On two of a quadcopter's four arms, this part closes the pod over the motor and clamps the motor holder. From the rotor axis at the seam (x outboard, y toward the nose or tail, z up), the holder's ears lie at (-7.5, ±8.4) with tops at z = 0 and 1.4 mm pins standing 1.6 mm through them, its 5.7 mm bearing tube ends at z = 10, holds a 4 mm bronze bush pressed in 0.03 to 0.04 mm tight at z = 8.6 to 9.3, and needs guiding, and the 8.5 mm motor at x = -9.45 ends at z = 8 with leads arching to 10.8. Screws of 1.4 x 5 mm go down at (-16.8, 2.3) and (-16.8, -6.5), heads at z = 2, over 3.2 mm spigots 0.8 mm high, and one comes up at (12.4, 2.8), head at z = -2, through a 3.4 mm socket 0.8 mm deep in the lower shell's seam face; the upper shell ends at x = -20.2, the propeller's 5.8 mm hub turns above z = 10.8 and its blades above z = 15.5, the rotor pulls 0.5 N upward, the motor runs warm, and 200,000 are needed a year.

The cover has to press, guide and clear, all from one seam face. I mould it in ABS with a 1 mm wall, pulled straight up and down.

Two hollow bosses pass over the pins and reach 0.04 mm below the seam, so the screws squeeze the holder's ears instead of just touching them. A turret 9.3 mm high has a 5.8 mm hole for the bearing tube. The tube's draft takes some of the play, and the bush pressed into it takes more: it spreads the tube by some 0.02 to 0.04 mm. A 5.76 mm hole would keep 0.02 mm at its top and none at its foot; the 0.035 to 0.06 mm left in this one steadies the tube without bending it. A lead-in of 0.3 mm helps it on.

Over the motor the turret grows into a round hump, 12.5 mm high, which gives the leads their arch and stays 3 mm under the blades. Inside it two ribs end 0.3 mm above the can's rim, so the motor cannot creep upward and draw its pinion out of mesh. Three slots in the hump let warm air out. Sockets under the two screw wells fit the spigots, and a nub at the tip takes the third screw.

The part in build123d (millimetres):

```python
"""Right motor cover. x runs outboard from the aircraft's centre, so the rotor axis stands at x = REACH; z = 0 is the seam."""

import functools
import math
from bisect import bisect
from itertools import accumulate
from build123d import *

ROTOR_PITCH = 138  # the four rotors stand on a square
REACH = ROTOR_PITCH / math.sqrt(2)  # centre to rotor, along an arm
COVER_WALL = 1
DRAFT = 1.0
FINE_DRAFT = 0.6
ARM = [(r, waist, nose, -d, h, n, 0) for r, waist, nose, d, h, n in [
    (12, -7, 7, 6, 6, 2.5), (22, -8.8, 8.6, 8, 8, 2.5), (32, -8.8, 8.4, 8, 8, 2.5), (44, -8.9, 7.1, 6.8, 6.6, 2.5),
    (56, -9.3, 5.1, 5.5, 5.5, 2.5), (64, -9.3, 5.1, 5.5, 5.5, 2.5), (73, -9.3, 5.1, 5.5, 5.5, 2.5), (80, -9.9, 7.3, 6, 6.2, 2.6),
    (86, -11.2, 11.4, 6.4, 7, 2.8), (91, -12.8, 13.2, 6.5, 7.5, 3), (108.8, -13.4, 13.6, 6.5, 7.5, 3)]]
POD_R = 13.6
NECK_Y = -2.1
NUB_AT, NUB_R, NUB_TOP = (110, 2.8), 2.8, 5  # screw boss at the arm's tip
TURRET_R, TURRET_TOP = 5.3, 9.3  # round the bearing tube
CAP_AT, CAP_R, CAP_TOP = -10.5, 6.9, 12.5  # hump over the motor, inboard of the rotor
COVER_AT, COVER_GAP = 77.5, 0.2  # the pod's top is a cover of its own, from this seam outward
COVER_SCREWS = [(80.8, NECK_Y + way * 4.4) for way in (1, -1)]  # driven from above
PILOT_D = 1.1
CLEAR_D = 1.6
BOSS_D = 3.2
WELL_D = 3.2
SHELL_SCREW_L = 5
SPIGOT, HEAD_SEAT, LEAD_IN = 0.8, -2, 0.3  # each boss enters its screw's well from behind; the heads bear here
MODULE = 0.3
PINION_TEETH = 10
GEAR_TEETH = 53
CENTRES = MODULE * (PINION_TEETH + GEAR_TEETH) / 2  # as moulded: motor and bush spread the holder a little as they are pressed in
MOTOR_D = 8.5
MOTOR_L = 20
MOTOR_FACE = -12
TUBE_D = 5.7
TUBE_PLAY = 0.1  # over the tube's bare end; draft and the pressed-in bush take up part of it
EAR_AT = (-7.5, 8.4)
PIN_D = 1.4
EAR_CRUSH = 0.04


def section(x, y0, y1, z0, z1, n, mid, slope):
    """The outline across X at x: y0 to y1 wide at height mid, z0 to z1 high. n: 2 an ellipse, 3 full; (above, below) if they differ."""
    y, half, edges = (y0 + y1) / 2, (y1 - y0) / 2, []
    for high, power in zip((z1 - mid, z0 - mid), n if isinstance(n, tuple) else (n, n)):
        if abs(high) < 1e-6:
            edges.append(Edge.make_line((x, y1, mid), (x, y0, mid)))
            continue
        lean = min(slope * abs(high), 0.6 * half)
        turns = [k * math.pi / 400 for k in range(401)]
        rise = [abs(math.sin(t)) ** (2 / power) if 0 < k < 400 else 0 for k, t in enumerate(turns)]
        fine = [Vector(x, y + (half - lean * r) * math.copysign(abs(math.cos(t)) ** (2 / power), math.cos(t)), mid + high * r) for t, r in zip(turns, rise)]
        run = [0, *accumulate((b - a).length for a, b in zip(fine, fine[1:]))]
        spots = [(bisect(run, s := run[-1] * k / 12) - 1, s) for k in range(1, 12)]
        points = [fine[0], *(fine[i] + (fine[i + 1] - fine[i]) * ((s - run[i]) / (run[i + 1] - run[i])) for i, s in spots), fine[-1]]
        ways = [Vector(0, 0, way * high).normalized() * (run[-1] / 12) for way in (1, -1)]
        edges.append(Edge.make_spline(points, ways, parameters=list(range(13)), scale=False))
    return Wire(edges)


def rounded(row, depth, how):
    """Rows that close an end over depth: a "dome", or "flat" with an edge of that radius."""
    x, y0, y1, z0, z1, n, mid = row
    y, out = (y0 + y1) / 2, []
    for f in (0.12, 0.2, 0.3, 0.4, 0.5, 0.6, 0.7, 0.8, 0.87, 0.93, 0.97, 0.99, 1):
        k, edge = (f, 0) if how == "dome" else (1, abs(depth) * (1 - f))
        out.append((x + depth * (1 - math.sqrt(1 - f * f)), y + (y0 - y) * k + edge, y + (y1 - y) * k - edge, mid + (z0 - mid) * k + edge, mid + (z1 - mid) * k - edge, n, mid))
    return out


def resampled(rows, steps, count):
    """Rows at even steps, on curves that pass through the given ones and never overshoot them."""
    rates = [[(v - u) / h for u, v in zip(a, b)] for a, b, h in zip(rows, rows[1:], steps)]
    slopes = [rates[0], *([2 * p * q / (p + q) if p * q > 0 else 0 for p, q in zip(a, b)] for a, b in zip(rates, rates[1:])), rates[-1]]
    out = []
    for i in range(count):
        s, k = i * sum(steps) / (count - 1), 0
        while k < len(steps) - 1 and s > steps[k]:
            s, k = s - steps[k], k + 1
        t, h = s / steps[k], steps[k]
        out.append([(1 + 2 * t) * (1 - t) ** 2 * a + t * (1 - t) ** 2 * h * p + t * t * (3 - 2 * t) * b + t * t * (t - 1) * h * q for a, b, p, q in zip(rows[k], rows[k + 1], slopes[k], slopes[k + 1])])
    return out


def body(rows, inset=0.0, start=None, end=None, at=Plane.XY, count=32):
    """A smooth solid along X through rows, with draft from its widest line; with inset, the same so much smaller all round."""
    def slope(rows, k, i):
        a, b = rows[max(k - 1, 0)], rows[min(k + 1, len(rows) - 1)]
        return (b[i] - a[i]) / (b[0] - a[0])

    rows = [(r[0], *(r[i] + (r[i] != r[6]) * inset * math.hypot(1, slope(rows, k, i)) * (1 if i % 2 else -1) for i in range(1, 5)), *r[5:]) for k, r in enumerate(rows)]
    for way, how in ((1, start), (-1, end)):
        first, *rest = rows[::way]
        first = (first[0] + way * inset, *first[1:])
        rows = ((rounded(first, way * (how[0] - inset), how[1]) if how else [first]) + rest)[::way]
    steps = [math.hypot(b[0] - a[0], max(abs(v - u) for u, v in zip(a[1:5], b[1:5]))) for a, b in zip(rows, rows[1:])]
    rows = resampled([(*r[:5], *(r[5] if isinstance(r[5], tuple) else (r[5], r[5])), r[6]) for r in rows], steps, count)
    steep = [min(math.hypot(1, max(abs(slope(rows, k, 1)), abs(slope(rows, k, 2)))), 4) for k in range(count)]
    return Solid.make_loft([at * section(*r[:5], (r[5], r[6]), r[7], math.tan(math.radians(1.5)) * s) for r, s in zip(rows, steep)])


def peg(d, tip, root, draft=DRAFT):
    """A boss, pin or cored hole along z: d across at its tip, growing toward its root."""
    return Solid.make_cone(d / 2, d / 2 + abs(root - tip) * math.tan(math.radians(draft)), abs(root - tip), Plane((0, 0, tip), z_dir=(0, 0, root - tip)))


def spigot(d, tip, root, draft=DRAFT):
    """A peg with a lead-in at its tip."""
    with BuildPart() as boss:
        add(peg(d, tip, root, draft))
        chamfer(boss.edges().sort_by(Axis.Z)[-1 if tip > root else 0], LEAD_IN)
    return boss.part


def rod(d, z0, z1):
    return Solid.make_cylinder(d / 2, abs(z1 - z0), Plane((0, 0, min(z0, z1))))


def drafted(outline, tip, root, edge=0.0, draft=DRAFT):
    """A block along z: outline(0) at its tip, outline(more) toward its root; edge rounds the tip."""
    with BuildPart() as block:
        extrude(Pos(0, 0, root) * outline(abs(root - tip) * math.tan(math.radians(draft))), amount=abs(root - tip), dir=(0, 0, tip - root), taper=draft)
        if edge:
            fillet(block.edges().group_by(Axis.Z)[-1 if tip > root else 0], edge)
    return block.part


def pad(length, width, corner=0.0):
    """An oblong outline for drafted()."""
    def outline(more):
        with BuildSketch() as sketch:
            if corner:
                RectangleRounded(length + 2 * more, width + 2 * more, corner + more)
            else:
                Rectangle(length + 2 * more, width + 2 * more)
        return sketch.sketch
    return outline


def drop(r0, r1, apart):
    """An outline for drafted(): a circle at the origin and one inboard of it, joined by tangents."""
    def outline(more):
        a, b, sin = r0 + more, r1 + more, (r0 - r1) / apart
        cos = math.sqrt(1 - sin * sin)
        with BuildSketch() as sketch:
            with BuildLine():
                big = ThreePointArc((-a * sin, -a * cos), (a, 0), (-a * sin, a * cos))
                small = ThreePointArc((-apart - b * sin, b * cos), (-apart - b, 0), (-apart - b * sin, -b * cos))
                Line(big @ 1, small @ 0)
                Line(small @ 1, big @ 0)
            make_face()
        return sketch.sketch
    return outline


def either_side(places, x, y=0.0):
    return [place * Pos(way * x, way * y) for place in places for way in (1, -1)]


NUB_TURN = math.degrees(math.atan2(NUB_AT[1], NUB_AT[0] - REACH))


@functools.cache
def arm_body(inset):
    """The front right arm with its pod."""
    return body(ARM, inset, end=(POD_R, "dome"), at=Plane.XY.rotated((0, 0, 45)), count=40)


@functools.cache
def cover_form(inset):
    """The top of an arm along x, with turret and hump; with inset COVER_WALL, its room."""
    with BuildPart() as cap:
        add(peg(2 * (CAP_R - inset), CAP_TOP - inset, 1, 2))
        fillet(cap.edges().sort_by(Axis.Z)[-1], 3 - inset)
    with BuildPart() as form:
        add(arm_body(inset).rotate(Axis.Z, -45))
        with Locations((REACH, 0)):
            add(drafted(drop(TURRET_R - inset, TURRET_R - inset, CENTRES), TURRET_TOP - inset, 2, 1.6 - inset, 2).fuse(Pos(CAP_AT, 0) * cap.part))
        split(bisect_by=Plane.XY.offset(-inset / 2), keep=Keep.TOP)
    return form.part


@functools.cache
def make_right_motor_cover():
    """For the front right and rear left arms."""
    nub = Pos(*NUB_AT) * Rot(0, 0, NUB_TURN)
    ears = either_side([Pos(REACH + EAR_AT[0], 0)], 0, EAR_AT[1])
    pin_core = peg(PIN_D, 10, -1, FINE_DRAFT).fuse(peg(PIN_D + 0.1, LEAD_IN, -1, 30))
    with BuildPart() as room:
        add(cover_form(COVER_WALL))
        with Locations(*COVER_SCREWS):
            add(peg(BOSS_D + 0.2 + 2 * COVER_WALL, 0, CAP_TOP), mode=Mode.SUBTRACT)
        with Locations(*ears):  # they clamp the motor holder's ears
            add(peg(BOSS_D + 0.2, -EAR_CRUSH, 10) - pin_core, mode=Mode.SUBTRACT)
        with Locations(*either_side([Pos(REACH - CENTRES, 0)], 0, MOTOR_D / 2 + 0.8)):  # they keep the motor from creeping out of mesh
            add(drafted(pad(COVER_WALL, 3), MOTOR_FACE + MOTOR_L + 0.3, CAP_TOP), mode=Mode.SUBTRACT)
    with BuildPart() as cover:
        add(cover_form(0))
        split(bisect_by=Plane.YZ.offset(COVER_AT + COVER_GAP / 2), keep=Keep.TOP)
        with Locations(nub):
            add(drafted(drop(NUB_R, NUB_R, 4), NUB_TOP, 0, 1.5))
        add(room.part, mode=Mode.SUBTRACT)
        with Locations(*ears):
            add(peg(BOSS_D + 0.2, -EAR_CRUSH, 0.5) - pin_core)
        with Locations(nub):
            add(spigot(BOSS_D, -SPIGOT, 0))
            add(rod(PILOT_D, -SPIGOT, HEAD_SEAT + SHELL_SCREW_L + 0.8), mode=Mode.SUBTRACT)
        with Locations(*COVER_SCREWS):
            add(peg(WELL_D, -HEAD_SEAT, CAP_TOP + 1), mode=Mode.SUBTRACT)
            add(rod(CLEAR_D, 0, -HEAD_SEAT), mode=Mode.SUBTRACT)
            add(peg(BOSS_D + 0.2, SPIGOT, 0, 3), mode=Mode.SUBTRACT)
        with Locations((REACH, 0)):  # pilot for the bearing tube
            add(rod(TUBE_D + TUBE_PLAY, TURRET_TOP - 2, TURRET_TOP + 1), mode=Mode.SUBTRACT)
            add(peg(TUBE_D + TUBE_PLAY, TURRET_TOP - COVER_WALL + LEAD_IN, TURRET_TOP - COVER_WALL - 0.1, 35), mode=Mode.SUBTRACT)
        with BuildSketch(Plane.XY.offset(CAP_TOP - 2)):
            with Locations((REACH + CAP_AT + 0.5, 0)):
                with GridLocations(2.3, 0, 3, 1):
                    SlotOverall(4, 1.1, rotation=90)  # motor vents
        extrude(amount=3, mode=Mode.SUBTRACT)
    return cover.part


result = make_right_motor_cover()
```
